- A screen between two neighbouring evaporation furnaces in a vacuum chamber, to cut down the heat and vapour that one sends to the other.
- Places are from the chamber's upright axis and the floor.
- Furnaces: 38 mm across, leaning inward at 42° from vertical, with their mouths 190 mm out at height 993. Neighbours stand 27.5° or 30° apart, and the screen goes midway.
- Cold wall behind: a cylinder of 261 mm inside radius, cooled by liquid nitrogen, up to height 1,069. There a cold ring, 240 mm in inside radius, roofs it.
- Keep the space within 180 mm of the axis free for the vapour's way to the wafer.
- It carries only itself. Furnaces reach 1,400 °C; the chamber is baked at 200 °C and holds 5 × 10⁻¹¹ mbar.
- 56 a year.

The screen stays cold only if heat can run out of it, so it is a flat fin joined along its whole back edge to the nitrogen-cooled wall.

It is laser cut from 3 mm 316L, the steel of clean vacuum walls, then welded in and electropolished. It weighs about 0.36 kg, so strength decides nothing.

The back edge stands 261 mm from the axis and runs from height 816 to 1,069, where the top edge meets the cold ring. The fin reaches inward to 185 mm, and stays out of the vapour's way to the wafer. It hides less than half of each mouth from the next: the straight line between two mouths' centres crosses the fin's plane at 190 × cos 13.75° = 184.6 mm, or at 183.5 mm where the furnaces stand 30° apart, and the fin's edge at that height is at 186.8 mm. The inner part of each mouth still sees its neighbour, so some heat and vapour gets past. To hide more than half, the inner edge must come in to 181 mm and stay upright down to height 970, below the mouths: it then reaches past that line by 184.6 − 181 = 3.6 mm, or by 2.5 mm where the furnaces stand 30° apart, and still leaves the 180 mm free.

Above height 1,000 the inner edge is upright. Below, it slants back to 231 mm at the foot, which leaves a narrower fin beneath the furnaces' mouths. Corners have a 5 mm radius.

Midway between furnaces 27.5° apart, the plate clears each one by 190 × sin 13.75° − 19 − 1.5 = 25 mm at the mouth. One shape serves all seven places.

CAD program (FreeCAD, mm):

```python
"""Source divider. Stands between two cells, to cut down the heat and vapour that one sends to the other; x is the radius, y the height."""

import FreeCAD as App
import Part
from FreeCAD import Vector

SHROUD_RING_T = 6
SHROUD_Z = 1075
SKIRT_IN = 261
SKIRT_TOP = SHROUD_Z - SHROUD_RING_T
DIVIDER_IN, DIVIDER_T, DIVIDER_Z = 185, 3, (816, 1000)  # inner edge; thickness; foot and knee


def prism(points, z0, z1, r):
    corners = [Vector(x, y, z0) for x, y in points]
    plan = Part.Face(Part.makePolygon(corners + corners[:1]))
    solid = plan.extrude(Vector(0, 0, z1 - z0))
    upright = [e for e in solid.Edges if abs(e.Vertexes[0].Z - e.Vertexes[-1].Z) > 1e-6]
    return solid.makeFillet(r, upright)


wall, (foot, knee), top = SKIRT_IN, DIVIDER_Z, SKIRT_TOP
divider = prism([(wall - 30, foot), (wall, foot), (wall, top), (DIVIDER_IN, top), (DIVIDER_IN, knee)], -DIVIDER_T / 2, DIVIDER_T / 2, 5)

result = divider
Part.show(result)
```
